- Grips one end of a toothed belt under a carriage and is drawn along to tension it. 300 a year.
- Datum: the carriage's middle (x), on the ledge of its T-slot (z up).
- T-slot: 21.5 wide and 6.7 high above the ledge. Neck 16 wide, 3.5 deep; then a mouth 22.5 wide and 2 deep. Below is a channel 23.8 wide, with its floor at z -14.3.
- Belt 20 wide, 2.4 thick, coming from +x; its tooth land at z -8.9. It lies on a toothed plate 20 wide and 3.2 thick, with its lower edges bevelled 1.3; the plate's end lips hook 1.5 down over a floor 18 long. A 2 mm plate presses it down.
- Tension screws: two M3 x 45, heads at x -45. Lock screws: two M3 x 35, heads at x +45. All at y ±4.7, z 3.5.
- Belt grip centred at x 3; take-up at least 5 toward -x.
- Belt pull 195 N.

It needs a head that slides in the T-slot and a loop below that holds belt and plates, in one piece so that the pull has no joint to cross. I mill it from 6061.

The head is 21 mm wide, with 0.25 mm of play at each side and 0.15 above and below. The loop is 18 mm long, as the toothed plate asks, and 20.4 mm wide inside. Above the plate's teeth 3.6 mm is free, so the 2.4 mm belt goes in over them before the pressing plate follows. An M3 thread from above takes the screw that squeezes them. Inner corners of about 2 mm let a 4 mm cutter through. The toothed plate's bevels touch the lower two 0.08 mm above the floor; its lips still catch 1.4 mm.

Screws from both ends share two holes. In an 18 mm head the lock screws would catch only 2 mm. So the head runs on 9 mm toward +x: tension screws start 6 mm deep and lock screws 11. After 6.5 mm of take-up the lock screws still hold 4.5 mm.

Threads right through would run 27 mm, nine diameters, which is too deep for a common M3 tap. So the two holes are drilled through at 2.5 mm and tapped 13 mm from each end; no screw reaches further than 12.5.

The model, in FreeCAD:

```python
"""Belt tensioner."""

import math
import FreeCAD as App
import Part
from FreeCAD import Vector

TEETH, PITCH = 25, 3  # HTD 3M, 75 mm a turn
PITCH_R = TEETH * PITCH / (2 * math.pi)
BELT_W = 20
BELT_LAND = 0.38
BLOCK_H = 46
AXIS_Z = BLOCK_H / 2
TUNNEL_W, TUNNEL_Z, NECK_W, LEDGE_Z = 21.5, 50.2, 16, 43.5  # T-slot that guides the belt's two holders
ROW_Z = 47
ROW_INNER = 4.7
ANCHOR_L, ANCHOR_PLAY, ANCHOR_R = 18, 0.15, 2
TENSIONER_NOSE = 9  # its T head runs on toward +x, so that the lock screws catch enough thread
HEAD_THREAD = 13  # from each end of the head; the screws reach 12.5 at most
SLEEVE_WALL, SLEEVE_FLOOR, SLEEVE_ROOM = 1.3, 1.5, 3.6  # the holders' loop; over the plate's teeth there is room to push the belt in
CLAMP_T = 3.2
CLAMP_TOP = AXIS_Z + PITCH_R - BELT_LAND
PITCH_OF = {3: 0.5, 4: 0.7, 5: 0.8, 6: 1, 8: 1.25}


def both_sides(half):
    return half + [(-x, *rest) for x, *rest in reversed(half)]


def outline(corners, x):
    """A face across the x axis, through right-angled corners (y, z, radius)."""
    points = [Vector(x, y, z) for y, z, _ in corners]
    arcs = []
    for i, p in enumerate(points):
        radius = corners[i][2]
        before = (points[i - 1] - p).normalize()
        after = (points[(i + 1) % len(points)] - p).normalize()
        middle = p + (before + after) * (radius * (1 - math.sqrt(0.5)))
        arcs.append((p + before * radius, middle, p + after * radius))
    edges = []
    for i, (start, middle, end) in enumerate(arcs):
        edges.append(Part.Arc(start, middle, end).toShape())
        edges.append(Part.LineSegment(end, arcs[(i + 1) % len(arcs)][0]).toShape())
    return Part.Face(Part.Wire(edges))


def tapped(shape, origin, direction, d, thread, drilled=0):
    shape = shape.cut(Part.makeCylinder(d / 2, thread, origin, direction))
    if drilled:
        shape = shape.cut(Part.makeCylinder((d - PITCH_OF[d]) / 2, drilled, origin, direction))
    return shape


SLEEVE_IN, SLEEVE_LOW, SLEEVE_TOP = BELT_W / 2 + 0.2, CLAMP_TOP - CLAMP_T, CLAMP_TOP + SLEEVE_ROOM
SLEEVE_OUT, SLEEVE_BOTTOM, SHOULDER_Z = SLEEVE_IN + SLEEVE_WALL, SLEEVE_LOW - SLEEVE_FLOOR, SLEEVE_TOP + SLEEVE_WALL
ANCHOR_NECK, ANCHOR_HEAD, ANCHOR_UNDER, ANCHOR_TOP = NECK_W / 2 - ANCHOR_R - 0.25, TUNNEL_W / 2 - 0.25, LEDGE_Z + ANCHOR_PLAY, TUNNEL_Z - ANCHOR_PLAY
T_HEAD = [(ANCHOR_HEAD, ANCHOR_UNDER, 0.3), (ANCHOR_HEAD, ANCHOR_TOP, 0.5)]
ANCHOR_SECTION = both_sides([(SLEEVE_OUT, SLEEVE_BOTTOM, 0.5), (SLEEVE_OUT, SHOULDER_Z, ANCHOR_R + SLEEVE_WALL), (ANCHOR_NECK, SHOULDER_Z, ANCHOR_R + 0.05),
                             (ANCHOR_NECK, ANCHOR_UNDER, ANCHOR_R + 0.05), *T_HEAD])
SLEEVE = both_sides([(SLEEVE_IN, SLEEVE_LOW, ANCHOR_R + 0.05), (SLEEVE_IN, SLEEVE_TOP, ANCHOR_R + 0.05)])
ANCHOR_SCREWS = [(y, ROW_Z) for y in (-ROW_INNER, ROW_INNER)]


def belt_holder():
    """A T head for the carriage's slot, over a sleeve for toothed plate, belt and pressure plate. The belt comes from +x; the clamp screw is driven from above."""
    holder = outline(ANCHOR_SECTION, -ANCHOR_L / 2).extrude(Vector(ANCHOR_L, 0, 0))
    holder = holder.cut(outline(SLEEVE, -ANCHOR_L / 2).extrude(Vector(ANCHOR_L, 0, 0)))
    return tapped(holder, Vector(0, 0, ANCHOR_TOP), Vector(0, 0, -1), 3, ANCHOR_TOP - SLEEVE_TOP)


def make_belt_tensioner():
    """Holds the belt's end that comes from +x. The tension screws draw it toward -x, over 6 mm; the lock screws, in its nose, hold against them.
    x = 0 is the middle of the belt grip, 3 mm toward +x from the carriage's middle; z = 0 lies 43.5 mm below the T-slot's ledge."""
    nose = outline(both_sides(T_HEAD), ANCHOR_L / 2).extrude(Vector(TENSIONER_NOSE, 0, 0))
    tensioner = belt_holder().fuse(nose).removeSplitter()
    for y, z in ANCHOR_SCREWS:
        tensioner = tapped(tensioner, Vector(ANCHOR_L / 2 + TENSIONER_NOSE, y, z), Vector(-1, 0, 0),
                           3, HEAD_THREAD, ANCHOR_L + TENSIONER_NOSE)  # drilled right through
    for y, z in ANCHOR_SCREWS:
        tensioner = tapped(tensioner, Vector(-ANCHOR_L / 2, y, z), Vector(1, 0, 0), 3, HEAD_THREAD)
    return tensioner.removeSplitter()


result = make_belt_tensioner()
Part.show(result)
```
